A submerged motor box must stay dry at 4 m of water, about 40 kPa, through years of warming and cooling in chlorinated pools. Its rim has a groove 3.4 mm wide and 2 mm deep; the groove's centreline is close to a rectangle of 81 x 263 mm with corners of about 10.5 mm radius. A flat, stiff lid is drawn down onto the rim by 14 screws, up to 52 mm apart along the sides and 66 mm at the ends. The seal between them is laid in by hand, and the box may be opened for repair. One is needed per robot, 20,000 a year.

Static sealing in chlorinated water suits EPDM. I press it as an endless loop, since a joint in a cut cord would be the likeliest place to leak. The loop already has the groove's shape, 81 x 263 mm on its centreline with 10.5 mm corners, so it lies in place without being stretched.

A round cord needs little force to start sealing. At 2.6 mm in a groove 2 mm deep it is squeezed by 0.6 mm, or 23%, which leaves something in hand where the lid bows between screws. Its section is 5.3 mm² and the groove's is 6.8 mm², so the rubber fills 78% and has room to spread and to expand when warm. The lid can therefore close right down on the rim.

CAD program (build123d, mm):

```python
"""Box gasket."""

import math
from build123d import *

BOX_X = 40
BOX_Y = 131
CORD_D = 2.6


def outline(corners, inset=0.0):
    """A closed wire through corners (x, y) or (x, y, radius), anticlockwise, moved in by inset."""
    spots, bends, edges = [Vector(c[0], c[1]) for c in corners], [], []
    for k, corner in enumerate(corners):
        come, go = (spots[k] - spots[k - 1]).normalized(), (spots[(k + 1) % len(spots)] - spots[k]).normalized()
        turn = math.atan2(come.cross(go).Z, come.dot(go))
        inward, hand, widen = Vector(-(come + go).Y, (come + go).X).normalized(), math.copysign(1, turn), 1 / math.cos(turn / 2)
        radius = max(corner[2] - hand * inset, 0.3) if len(corner) > 2 and corner[2] else 0
        tip, reach = spots[k] + inward * inset * widen, radius * math.tan(abs(turn) / 2)
        bends.append((tip - come * reach, tip + inward * hand * radius * (widen - 1), tip + go * reach))
    for bend, following in zip(bends, bends[1:] + bends[:1]):
        if (bend[2] - bend[0]).length > 1e-6:
            edges.append(Edge.make_three_point_arc(*bend))
        if (following[0] - bend[2]).length > 1e-6:
            edges.append(Edge.make_line(bend[2], following[0]))
    return Wire(edges)


def rect(x0, x1, y0, y1, radius=0):
    (x0, x1), (y0, y1) = sorted((x0, x1)), sorted((y0, y1))
    return [(x0, y0, radius), (x1, y0, radius), (x1, y1, radius), (x0, y1, radius)]


def box_outline():
    return rect(-BOX_X, BOX_X, -BOX_Y, BOX_Y, 10)


with BuildPart() as gasket:
    path = outline(box_outline(), -0.5)
    with BuildSketch(Plane(path.position_at(0), z_dir=path.tangent_at(0))):
        Circle(CORD_D / 2)
    sweep(path=path)

result = gasket.part
```
